A solar panel leans in front of a robot's box, 24 degrees from upright. This part carries its right side. Positions are (up the panel, behind its back), from the middle of the panel's height.

- Panel: 270 high, about 0.9 kg, shared with an opposite bracket. M3 threads in its back at ±123 up, 13 inboard of the box's mounting faces.
- Box: flat mounting faces in one upright plane, square to the panel. M4 threads at (70.4, 59.7), (76.1, 72.5) and (81.8, 85.3) above the lid, and at (-66.6, 63.3) near the base.
- The lid's top lies 7 below the upper three screws. The box's front wall lies 6.5 behind the lower one.
- The panel must come off with screws reached from the side.
- Load: 22 N, half the panel at five times gravity.
- Outdoors, vibrating; 150 a year.

The panel's back and the box's mounting faces stand square to each other, so one sheet with one fold joins them. I laser-cut it from 2.28 mm 5052-H32, which bends without cracking at an inside radius equal to its thickness.

The flange is 22 wide and folds inboard behind the panel, where it meets both M3 threads. It runs 262 mm, nearly the panel's height, and stiffens the web along its whole length.

The web is a spine 19 deep with two branches. The upper arm passes over the lid to three screws in a row, which resist the panel's tilting. The lower strut reaches the single screw near the base. The four screws thus form a wide triangle, and 22 N is a light load for it. Between the branches the sheet is cut away, because the box's front wall stands there and the metal would carry little.

All M4 heads face outward, so the panel comes off with its brackets.

The part in CadQuery (millimetres):

```python
"""Right bracket."""

import math
import cadquery as cq

GASKET_GAP = 1.3
CLEAR = {2: 2.4, 3: 3.4, 4: 4.5, 5: 5.5, 6: 6.6}  # ISO 273, medium
BODY_Z = 111
CARRIAGE_Y = (33, 56)
BOX_W = 91
BOX_Y = CARRIAGE_Y[0] - BOX_W / 2
BASE_T = 8
SHELL_H = 107
LID_T = 6
SHELL_Z = BASE_T + GASKET_GAP
LID_Z = SHELL_Z + SHELL_H + GASKET_GAP
RIB_X = 72
RIB_H = 13
RIB_SCREW_Y = (-12, 2, 16)
TOE_L = 13
TOE_SCREW = (BOX_Y - BOX_W / 2 - TOE_L / 2, BASE_T / 2)
PANEL_W, PANEL_H, PANEL_T, PANEL_TILT, PANEL_TOP = 238, 270, 15, 24, (-54, 331)
RAIL_SCREW = 12
BRACKET_T, BRACKET_FLANGE, BRACKET_SPINE, BRACKET_SCREW_X = 2.28, 22, 19, 59
PANEL_MID = (PANEL_TOP[0] - PANEL_H / 2 * math.sin(math.radians(PANEL_TILT)), PANEL_TOP[1] - PANEL_H / 2 * math.cos(math.radians(PANEL_TILT)))
SIDES = (1, -1)


def turned(point, degrees):
    c, s = math.cos(math.radians(degrees)), math.sin(math.radians(degrees))
    return point[0] * c - point[1] * s, point[0] * s + point[1] * c


def outline(points):
    """A polygon through (x, y) or (x, y, corner radius)."""
    corners = [p[:2] for p in points]
    flat = cq.Sketch().polygon(corners + corners[:1])
    for x, y, radius in (p for p in points if len(p) == 3):
        flat = flat.reset().vertices(cq.selectors.NearestToPointSelector((x, y, 0))).fillet(radius)
    return flat.reset()


BOX_FRONT = BOX_Y - BOX_W / 2
RIB_SCREW_Z = LID_T + RIB_H / 2 + 0.5


def behind_panel(y, z):
    """A point of the body's side view, as its distance up the panel from the middle and behind the panel's back."""
    up, behind = turned((z - PANEL_MID[1], y - PANEL_MID[0]), -PANEL_TILT)
    return up, behind - PANEL_T


BRACKET_L = PANEL_H - 8
BRACKET_FLANGE_SPOTS = [(s * (PANEL_H / 2 - RAIL_SCREW), RIB_X - BRACKET_SCREW_X) for s in SIDES]


def bracket_web():
    """A spine along the panel, an arm to the lid's rib and a strut to the base's toe."""
    rib, toe, top, end = BODY_Z + LID_Z + RIB_SCREW_Z, BODY_Z + TOE_SCREW[1], BRACKET_L / 2, RIB_SCREW_Y[-1] + 8
    spine = lambda z: ((z - PANEL_MID[1] + (PANEL_T + BRACKET_SPINE) * math.sin(math.radians(PANEL_TILT))) / math.cos(math.radians(PANEL_TILT)), BRACKET_SPINE)
    points = [(-top, 0), (top, 0), (top, 14, 3), (*behind_panel(RIB_SCREW_Y[0] - 18, rib + 6), 8), (*behind_panel(end, rib + 6), 3), (*behind_panel(end, rib - 6), 3), (*behind_panel(BOX_FRONT - 2, rib - 6), 1.5),
              (*spine(rib - 30), 6), (*spine(toe + 22), 6), (*behind_panel(BOX_FRONT - 1.7, toe + 7), 3), (*behind_panel(BOX_FRONT - 1.7, toe - 7), 3), (*spine(toe - 7), 6), (-top, BRACKET_SPINE, 3)]
    screws = [behind_panel(y, rib) for y in RIB_SCREW_Y] + [behind_panel(TOE_SCREW[0], toe)]
    return outline(points).push(screws).circle(CLEAR[4] / 2, mode="s").reset()


def make_left_bracket():
    """The web lies on z = 0; the flange under the panel folds to -z."""
    t, reach = BRACKET_T, PANEL_W
    profile = outline([(0, t, 2 * t), (0, t - BRACKET_FLANGE), (t, t - BRACKET_FLANGE), (t, 0, t), (reach, 0), (reach, t)])
    web = cq.Workplane("XY").placeSketch(bracket_web()).extrude(BRACKET_FLANGE, both=True)
    rail_screws = (
        cq.Workplane("XZ")
        .pushPoints([(x, -z) for x, z in BRACKET_FLANGE_SPOTS])
        .circle(CLEAR[3] / 2)
        .extrude(-t)
    )
    return (
        cq.Workplane("YZ")
        .placeSketch(profile)
        .extrude(BRACKET_L / 2, both=True)
        .intersect(web)
        .cut(rail_screws)
    )


result = make_left_bracket().mirror("XY")
```
